Users set the suction cups of a glass lifter by sliding them along square arms of 40 × 40 mm. You're designing the slider, four per machine and 600 a year.

The datum is the arm's centreline. A round guide tube, 36 mm across and 57 mm long, is welded to the slider's side with its axis square to the pane; the cup's stem runs in it. The slider locks with a hand knob on the pane side: an M10 stud with a 6.8 mm point that enters holes in the arm. A DIN 929 weld nut for it, with a centring collar 12.5 mm across, goes on your part.

At worst a cup carries 2.82 kN, in any direction along the pane, which lies 114 mm from the datum. Plated arms, wet gloves and grit are normal, so it should slide freely.

A short length of the next larger square tube already is a slider. 50 × 50 × 4 mm has a 42 mm inside, so the 40 mm arm gets 2 mm of play in each direction, loose enough for grit and plating. It is sawn from S355 and drilled once. That alone doesn't make it slide freely: the tube's seam leaves a bead inside, often 1 mm high or more, and the centred arm has only 1 mm on each side. So the bead is ground flush over the whole 70 mm before plating.

Length resists tipping. A pull along the arm gives 2.82 kN × 114 mm = 321 Nm, which the ends of a 70 mm sleeve take with about 4.6 kN each. The same 70 mm leaves 17 mm on each side of the 36 mm guide tube for its weld, on a flat side wall.

The 12.5 mm hole is in the middle of the front wall only. The nut is welded over it, and the knob's stud passes through to the arm. The hole takes the nut's collar, which centres the nut. The usual 11 mm clearance hole for M10 would be 1.5 mm too small for the collar, and the nut would neither centre nor lie flat. Zinc plating follows the welding, which would burn it off.

The part in FreeCAD (millimetres):

```python
"""Cup sleeve. x runs along the arm and z toward the pane. The origin is the sleeve's own middle, 1 mm nearer the pane than the arm's centreline when the knob is tight."""

import FreeCAD as App
import Part
from FreeCAD import Vector

TUBE_CORNER = 6
NUT_COLLAR_HOLE = 12.5  # H11, for the centring collar of a DIN 929 M10 weld nut
HOLDER_SECTION = (50, 50, 4)  # the seam's bead inside is ground flush
HOLDER_LONG = 70


def rounded_bar(w, h, corner, start, end):
    """A solid bar along x with its four long edges rounded."""
    bar = Part.makeBox(end - start, w, h, Vector(start, -w / 2, -h / 2))
    long_edges = [e for e in bar.Edges if abs(e.tangentAt(e.FirstParameter).x) > 0.9]
    return bar.makeFillet(corner, long_edges)


def box_tube(section, corner, start, end):
    """A box section along x."""
    w, h, wall = section
    outer = rounded_bar(w, h, corner, start, end)
    inner = rounded_bar(w - 2 * wall, h - 2 * wall, corner - wall, start, end)
    return outer.cut(inner)


tube = box_tube(HOLDER_SECTION, TUBE_CORNER, -HOLDER_LONG / 2, HOLDER_LONG / 2)
bore = Part.makeCylinder(NUT_COLLAR_HOLE / 2, HOLDER_SECTION[1])

result = tube.cut(bore)
Part.show(result)
```
